An idler gear beside a robot's wrist needs an axle. It runs on a ball bearing of 10 × 26 × 8 mm that should sit from 9 to 17 mm above a machined iron face, where a reamed 10 mm hole goes through 18 mm of metal. Two flanges on the same face, 6 mm high, come within 9 mm of the hole's axis, and a cover closes the space 25 mm up. The gears on either side each push the idler the same way, with 525 N in all at the peak. Everything runs in packed grease, and the bearing must be replaceable. Quantity: 300 a year.

The axle stands free at one end, so bending at the iron face decides its size. The load acts at the bearing's middle, 13 mm up: 525 × 13 = 6.8 N m. A 10 mm section has 98 mm³, which makes 70 MPa, far below what toughened 42CrMo4 bears. Being round all over, the pin is simply turned, and needs no hardening because it doesn't rotate in anything.

It is pressed 17 mm into the hole with 0.03 mm of interference. A collar of 14 mm stops on the face and, 9 mm higher, carries the bearing's inner ring. It passes the neighbouring flanges by 2 mm.

Above the collar the pin is 9.99 mm, so the bearing slides on and off. A groove for a 10 mm circlip at 17 mm holds it. The end stands 22 mm up, 3 mm under the cover.

The part in CadQuery (millimetres):

```python
"""Idler pin. It stands along Z with its free end up; the iron face, from which heights are measured, is at z = 70."""

import cadquery as cq

TIGHT = 0.01                            # the pin is this much under the bearing's bore, so that the inner ring slides on and off
PRESS = 0.03                            # interference of a pin or a bush

B6000_BORE, B6000_WIDTH = 10, 8
FORK_HALF = 52
CHEEK_FACE = -70
CROSS_FLANGE = 6
IDLER_PIN_D = 10
CIRCLIPS = {10: (9.6, 1, 14)}           # DIN 471 by shaft: groove, thick, outside

CROSS_END = CROSS_FLANGE - CHEEK_FACE
IDLER_BEARING_Z = CROSS_END + 3
IDLER_CLIP_Z = IDLER_BEARING_Z + B6000_WIDTH

start, end = FORK_HALF + 1, IDLER_CLIP_Z + 5
collar_d = 14
groove_d, clip_thick, _ = CIRCLIPS[10]

# the stepped outside, with both ends chamfered
pin = (
    cq.Workplane("XY", origin=(0, 0, start))
    .circle((IDLER_PIN_D + PRESS) / 2)
    .extrude(-CHEEK_FACE - start)
    .faces(">Z").workplane()
    .circle(collar_d / 2)
    .extrude(IDLER_BEARING_Z + CHEEK_FACE)
    .faces(">Z").workplane()
    .circle((B6000_BORE - TIGHT) / 2)
    .extrude(end - IDLER_BEARING_Z)
    .faces("<Z or >Z").chamfer(0.5)
)

# the circlip's groove
groove = (
    cq.Workplane("XY", origin=(0, 0, IDLER_CLIP_Z))
    .circle(groove_d / 2 + 3)
    .circle(groove_d / 2)
    .extrude(clip_thick + 0.1)
)

result = pin.cut(groove)
```
